We need the top of a charging control box that lies outdoors on the ground, with 230 V inside; 30,000 a year. Zero is the middle of the base's rim, x along the box, z up.

- Rim: 242 x 96 mm, sides slightly bowed. Its tongue, 1.3 wide and 1.5 high, runs 2.55 inside the outline and presses on a 2 mm silicone cord.
- M3 screws rise 6.5 above the rim at (±104, ±29) and (0, ±35), each inside an O-ring 8 across.
- A board hangs from the lid at (-70, ±15) and (37, 2), top face at z = 3. Its 2.9 mm tapping screws rise 7.9 above that face. Its foam touch pad, 12 square and 10 high at (-79, 0), works pressed to 8 and senses a finger outside.
- Light guides with 2.8 stems stand at x = ±10 and ±30, y = -14. A 0.5 printed film covers lamps and key.

Expect water jets, -30 to 50 °C and repeated opening by workshops. Height above the rim: 22 mm at most.

The lid must keep jets out, yet let a finger's touch and four lights through. I mould it in flame-retardant polycarbonate, since metal would screen the touch pad.

The inner face lies at z = 11, which presses the foam from 10 to 8 mm. The plate there is 2.5 mm thick, so with the film a finger acts through 3 mm.

The cord lies in a groove 3 mm deep. The tongue leaves it 1.5 mm, a 25% squeeze. Eighteen pairs of nibs narrow the groove to 1.8 mm, so the 2 mm cord stays in when the lid is turned over.

Six blind bosses take brass inserts: threads survive repeated opening and no screw pierces the top. Their 8.4 mm faces cover the O-rings.

Ten ribs, 1.8 mm thick and 6.5 deep, stiffen the plate. They end 1.5 mm above the board and miss foam and lamps. The raised guard stands 2 mm above the film, so a box laid face down doesn't rub it.

The part in FreeCAD (millimetres):

```python
"""Lid. Here z counts from the box's underside, so the base's rim, the brief's zero, lies at z = 38."""

import FreeCAD as App
import Part
from FreeCAD import Vector
from math import atan2, cos, hypot, radians, sin, sqrt, tan

PILOT = 2.3
BOX_PLAN = (121, 48, 118, 44.5, 13)  # half length, half width, corner x, corner y, corner radius
GUARD_PLAN = (111.5, 44.5, 109, 33, 7)
SEAM, SHOULDER, PANEL_Z, TOP = 38, 42, 51.5, 54
WAIST_X, WAIST_Y, SCOOP_Z = 49, 28, 44
GUARD_W = 5.5
CEILING = 49
CEILING_PLAN = (112, 42.5, 109.5, 34.5, 6)
GASKET_INSET = 2.55
GROOVE_W = 2.5
GROOVE_H = 3
NIBS, NIB_GAP = 18, 1.8  # pairs of nibs keep the gasket in its groove
LID_RIBS, LID_RIB_H = (-70, -58, -43, -20, 0, 20, 45, 58, 70, 84), 6.5
POSTS = [(x, side * y) for x, y in ((-104, 29), (0, 35), (104, 29)) for side in (1, -1)]
LEDS = [(x, -14) for x in (-30, -10, 10, 30)]
LED_D = 3
FACE_Z = 41
FACE_SCREWS = [(-70, 15), (-70, -15), (37, 2)]
Z_AXIS = Vector(0, 0, 1)


def prism(outline, z0, z1):
    return Part.Face(outline.translated(Vector(0, 0, z0))).extrude(Vector(0, 0, z1 - z0))


def pegs(points, z0, z1, d0, d1=None):
    """Round bosses or holes along z, d0 across at z0 and d1 at z1."""
    if d1:
        return [Part.makeCone(d0 / 2, d1 / 2, z1 - z0, Vector(x, y, z0)) for x, y in points]
    return [Part.makeCylinder(d0 / 2, z1 - z0, Vector(x, y, z0)) for x, y in points]


def pilots(points, mouth, end, d=PILOT):
    """Cored holes, d across at mid depth, drafted from their mouth."""
    flare = (end - mouth) * tan(radians(0.6))
    return pegs(points, min(mouth, end), max(mouth, end), d + flare, d - flare)


def bowed(plan, inset=0):
    """An outline of four flat arcs with round corners."""
    length, width, x, y, corner = plan
    end_radius = (y ** 2 + (length - x) ** 2) / (2 * (length - x))
    side_radius = (x ** 2 + (width - y) ** 2) / (2 * (width - y))
    # the corner's centre lies at a corner radius inside both arcs
    a, b = end_radius - length, side_radius - width
    d = hypot(a, b)
    m = ((end_radius - corner) ** 2 - (side_radius - corner) ** 2 + d ** 2) / (2 * d)
    h = sqrt((end_radius - corner) ** 2 - m ** 2)
    centre = Vector(-a + (m * a + h * b) / d, (h * a - m * b) / d, 0)
    first = atan2(centre.y, centre.x + a)
    last = atan2(centre.y + b, centre.x)
    p, q, r = [centre + Vector(cos(t), sin(t), 0) * (corner - inset)
               for t in (first, (first + last) / 2, last)]
    half = [
        Vector(p.x, -p.y, 0), Vector(length - inset, 0, 0),
        p, q,
        r, Vector(0, width - inset, 0),
        Vector(-r.x, r.y, 0), Vector(-q.x, q.y, 0),
    ]
    points = half + [Vector(-v.x, -v.y, 0) for v in half] + half[:1]
    return Part.Wire([Part.Arc(*points[i:i + 3]).toShape() for i in range(0, 16, 2)])


def along(line, distance):
    """The point at this distance from the start of a wire."""
    for edge in line.Edges:
        if distance <= edge.Length:
            return edge.valueAt(edge.getParameterByLength(distance))
        distance -= edge.Length


def rim_band(width):
    """A band of this width along the gasket's line, as high as the groove."""
    outer = prism(bowed(BOX_PLAN, GASKET_INSET - width / 2), SEAM, SEAM + GROOVE_H)
    return outer.cut(prism(bowed(BOX_PLAN, GASKET_INSET + width / 2), SEAM, SEAM + GROOVE_H))


def waist(x, y, corner=6):
    """The bite that narrows the top: 2 x long at y, flaring outward."""
    turn = atan2(30, 39)
    t = corner * tan(turn / 2)
    right = [
        Vector(x - t, y, 0),
        Vector(x - t + corner * sin(turn / 2), y + corner * (1 - cos(turn / 2)), 0),
        Vector(x + t * cos(turn), y + t * sin(turn), 0),
        Vector(x + 39, y + 30, 0),
    ]
    left = [Vector(-v.x, v.y, 0) for v in right]
    return Part.Wire([
        Part.makeLine(left[0], right[0]),
        Part.Arc(right[0], right[1], right[2]).toShape(),
        Part.makeLine(right[2], right[3]),
        Part.makeLine(right[3], left[3]),
        Part.makeLine(left[3], left[2]),
        Part.Arc(left[2], left[1], left[0]).toShape(),
    ])


def both_sides(shape):
    return [shape, shape.rotated(Vector(0, 0, 0), Z_AXIS, 180)]


def lid_form(sections, drop):
    """Sloping shoulders through (z, outline) sections, less the two scoops."""
    form = Part.makeLoft([outline.translated(Vector(0, 0, z)) for z, outline in sections], True, True)
    scoop = Part.makeLoft([
        waist(x, y).translated(Vector(0, 0, z - drop))
        for z, x, y in ((SCOOP_Z - 0.6, WAIST_X - 2, BOX_PLAN[1]), (TOP + 0.6, WAIST_X, WAIST_Y - 1))
    ], True, True)
    return form.cut(both_sides(scoop))


room = lid_form([(SEAM - 1, bowed(BOX_PLAN, 5.1)), (SHOULDER, bowed(BOX_PLAN, 5.3)), (CEILING, bowed(CEILING_PLAN))], 3.4)
room = room.cut(pegs(POSTS, SEAM, TOP, 8.4, 8.8))
room = room.cut(pegs(FACE_SCREWS, FACE_Z, TOP, 5.8, 6.4))
ribs = []
for x in LID_RIBS:
    root = 1.8 / 2
    tip = root - LID_RIB_H * tan(radians(0.6))
    section = Part.makePolygon([
        Vector(x - root, -BOX_PLAN[1], CEILING),
        Vector(x + root, -BOX_PLAN[1], CEILING),
        Vector(x + tip, -BOX_PLAN[1], CEILING - LID_RIB_H),
        Vector(x - tip, -BOX_PLAN[1], CEILING - LID_RIB_H),
        Vector(x - root, -BOX_PLAN[1], CEILING),
    ])
    ribs.append(Part.Face(section).extrude(Vector(0, 2 * BOX_PLAN[1], 0)))
room = room.cut(ribs)

lid = lid_form([(SEAM, bowed(BOX_PLAN)), (SHOULDER, bowed(BOX_PLAN, 0.15)), (TOP, bowed(GUARD_PLAN))], 0)
panel = prism(bowed(GUARD_PLAN, GUARD_W), PANEL_Z, TOP)
panel = panel.cut(both_sides(prism(waist(WAIST_X + 2, WAIST_Y - GUARD_W), PANEL_Z, TOP)))
panel = panel.makeFillet(4, [e for e in panel.Edges if abs(e.CenterOfMass.y) > 33 and e.BoundBox.ZLength > 1])
lid = lid.cut(panel)
lid = lid.makeFillet(1.5, [e for e in lid.Edges if e.CenterOfMass.z > TOP - 0.001])
lid = lid.cut(room).removeSplitter()

# the gasket's groove with its nibs
line = bowed(BOX_PLAN, GASKET_INSET)
spots = [along(line, line.Length * (k + 0.5) / NIBS) for k in range(NIBS)]
nibs = Part.makeCompound(pegs([(p.x, p.y) for p in spots], SEAM, SEAM + GROOVE_H, 2 * GROOVE_W * 0.7))
nibs = nibs.cut(rim_band(NIB_GAP))
lid = lid.cut(rim_band(GROOVE_W).cut(nibs))

lid = lid.cut(pegs(POSTS, SEAM, SEAM + 7.5, 4))  # for the inserts; the corner bosses are cored on
lid = lid.cut(pilots([(x, y) for x, y in POSTS if x], SEAM + 7, CEILING, 3.8))
lid = lid.cut(pilots(FACE_SCREWS, FACE_Z, CEILING + 0.5))
lid = lid.cut(pegs(LEDS, CEILING, PANEL_Z, LED_D))

result = lid
Part.show(result)
```
